A bedside cabinet needs a hidden cross rail at the top of its back, 600 a year. It spans the 468 mm between the rear posts, and its upper face is flush with their ends, under the cabinet's top. The space for it is 34 mm from front to back. Two 6 × 30 mm dowels join it to each post, half their length in the rail, at mid height and 8.5 and 25.5 mm from its front. A 6 mm back panel lies against its rear face and is screwed to it 80 mm either side of the middle with 3 × 20 mm screws. Under the rail sits a steel wall bracket, held by two 3.5 × 13 mm screws, 20 mm either side of the middle and 17 mm in front of the back panel; the bracket is 2 mm thick. When someone leans on the open door while the drawer is open too, the bracket pulls with about 20 N. A forward pull of 200 N on the knob of the fully open drawer loads it more: up to 200 N, if the cabinet's feet slide easily.

Even 200 N is little for a wooden bar of this size: at mid span it bends it to about 8 MPa, and beech bears some 100. So what counts is a good hold for screws and dowels. Nobody sees the rail, and beech holds both well. It is sawn to 468 × 34 × 15 mm and bored.

The bracket's screws reach 11 mm into the wood. Their 2.5 mm pilots are 12.5 mm deep and stop 2.5 mm below the upper face, so no point can come through against the top. The back's screws enter the rear face at mid height, in 2.1 mm pilots 15 mm deep, well to the side of the bracket. Two 6 mm dowel holes in each end, 8.5 and 25.5 mm from the front, keep the rail from turning when the bracket pulls.

CAD program (CadQuery, mm):

```python
"""Upper rear rail."""

import cadquery as cq

CASE_W = 552
POST_W = 42
POST_D = 40
RAIL_H = 15
THIN_T = 6
OPENING = CASE_W - 2 * POST_W
REAR_RAIL_D = POST_D - THIN_T
BRACKET_SCREWS = (-20, 20)
DOWEL_D = 6
DOWEL_L = 30
BACK_RAIL_SCREWS = (-80, 80)
PILOT = {2: 1.5, 3: 2.1, 3.5: 2.5, 4: 2.8}  # drills by screw size
PILOT_L = 15
SHORT_PILOT_L = 12.5
DOWEL_HOLE = DOWEL_L / 2 + 1


def dowel_y(depth):
    return depth / 4, 3 * depth / 4


def rail(depth, height):
    dowels = (
        cq.Workplane("YZ", origin=(-OPENING / 2, 0, 0))
        .pushPoints([(y, 0) for y in dowel_y(depth)])
        .circle(DOWEL_D / 2)
        .extrude(DOWEL_HOLE)
    )
    return (
        cq.Workplane("XY")
        .box(OPENING, depth, height, centered=(True, False, True))
        .cut(dowels)
        .cut(dowels.mirror("YZ"))
    )


screws = BRACKET_SCREWS
screw = 3.5

back_pilots = (
    cq.Workplane("XZ", origin=(0, REAR_RAIL_D, 0))
    .pushPoints([(x, 0) for x in BACK_RAIL_SCREWS])
    .circle(PILOT[3] / 2)
    .extrude(PILOT_L)
)
bracket_pilots = (
    cq.Workplane("XY", origin=(0, REAR_RAIL_D / 2, -RAIL_H / 2))
    .pushPoints([(x, 0) for x in screws])
    .circle(PILOT[screw] / 2)
    .extrude(SHORT_PILOT_L)
)

result = rail(REAR_RAIL_D, RAIL_H).cut(back_pilots).cut(bracket_pilots)
```
